A toy's reduction gearbox needs a double gear for its second stage, free on a fixed 1.5 mm steel pin, greased and turning at about 1,170 rpm. Heights count from the gearbox's lid: a nylon pinion of 8 teeth drives it 3:1 between 6.4 and 10.45 mm, and it drives a nylon wheel of 24 teeth, again 3:1, which lies between 4.4 and 6.2 mm; all teeth are module 0.5 at 20 degrees, the driving pinion's with a profile shift of +0.4 and the driven wheel's with −0.4, both centre distances are 8 mm, and its output torque peaks at 6.7 mN·m. End stops stand at 3.75 mm, and at 8.95 mm as a small rib 1.3 to 3.8 mm from the pin's axis, and 200,000 gears are needed a year.

Both neighbours are nylon, so this gear is acetal: unlike plastics wear less on each other. Moulding forms wheel and pinion in one piece.

- The wheel has 24 teeth and is 2 mm thick. The pinion has 8 teeth and is 2.9 mm long, so it covers the next wheel's 1.8 mm with room for end play.
- Eight teeth would be badly undercut. A profile shift of +0.4 on the pinion thickens their roots, and −0.4 on the wheel keeps the centres at 8 mm.
- The wheel's teeth are slightly long, to stay engaged when play lets the pins part under load.
- At the pinion, 6.7 mN·m / 2 mm = 3.3 N. Over 1.8 mm of face, with a form factor of 0.25, that is about 15 MPa.
- The bore is 1.62 mm and leaves about 0.75 mm of wall under the pinion's teeth.
- The gate lies in a ring-shaped recess 0.5 mm deep in the wheel's back, so its mark can't rub on the thrust rib.

The part in CadQuery (millimetres):

```python
"""Second gear."""

import math
import cadquery as cq

LEAD_IN = 0.3  # chamfer where one piece enters another
MODULE, SHIFT, BACKLASH = 0.5, 0.4, 0.07
PINION = 8
WHEEL = 24
PIN_D = 1.5
RUNNING = 0.12  # a bore that turns on steel is so much larger
SECOND_AT = (3.9, 6.8, 8.8)
GATE_RING = (2.3, 4.7)
GATE_SUNK = 0.5


def teeth(count, shift, tip, z):
    """The outline of an involute gear of 20 degrees at height z, with a tooth on +x."""
    pitch = MODULE * count / 2
    base, root = pitch * math.cos(math.radians(20)), pitch - MODULE * (1.25 - shift)

    def roll(r):
        a = math.acos(min(1.0, base / r))
        return math.tan(a) - a

    half = (MODULE * (math.pi / 2 + 2 * shift * math.tan(math.radians(20))) - BACKLASH / 2) / (2 * pitch) + roll(pitch)

    def at(r, side, k):
        angle = side * (half - roll(max(r, base))) + 2 * math.pi * k / count
        return r * math.cos(angle), r * math.sin(angle)

    middle = (base + tip) / 2
    outline = cq.Workplane("XY", origin=(0, 0, z)).moveTo(*at(root, -1, 0))
    for k in range(count):
        if k:
            outline = outline.lineTo(*at(root, -1, k))
        outline = (
            outline.lineTo(*at(base, -1, k))
            .threePointArc(at(middle, -1, k), at(tip, -1, k))
            .lineTo(*at(tip, 1, k))
            .threePointArc(at(middle, 1, k), at(base, 1, k))
            .lineTo(*at(root, 1, k))
        )
    return outline.close()


def pinion_teeth(count, z):
    return teeth(count, SHIFT, MODULE * (count / 2 + 0.8 + SHIFT), z)


def wheel_teeth(count, z):
    """Longer teeth make up for the play by which the pins part under load."""
    return teeth(count, -SHIFT, MODULE * (count / 2 + 1.1 - SHIFT), z)


low, middle, high = SECOND_AT
bore = PIN_D + RUNNING

pinion = pinion_teeth(PINION, low).extrude(middle - low)
wheel = wheel_teeth(WHEEL, middle).extrude(high - middle)

# the bore with its lead-in, and the recess that the gate lies in
result = (
    pinion.union(wheel)
    .faces(">Z")
    .workplane(origin=(0, 0, 0))
    .cskHole(bore, bore + 2 * LEAD_IN, 90)
    .faces(">Z")
    .workplane(origin=(0, 0, 0))
    .circle(GATE_RING[1])
    .circle(GATE_RING[0])
    .cutBlind(-GATE_SUNK)
)
```
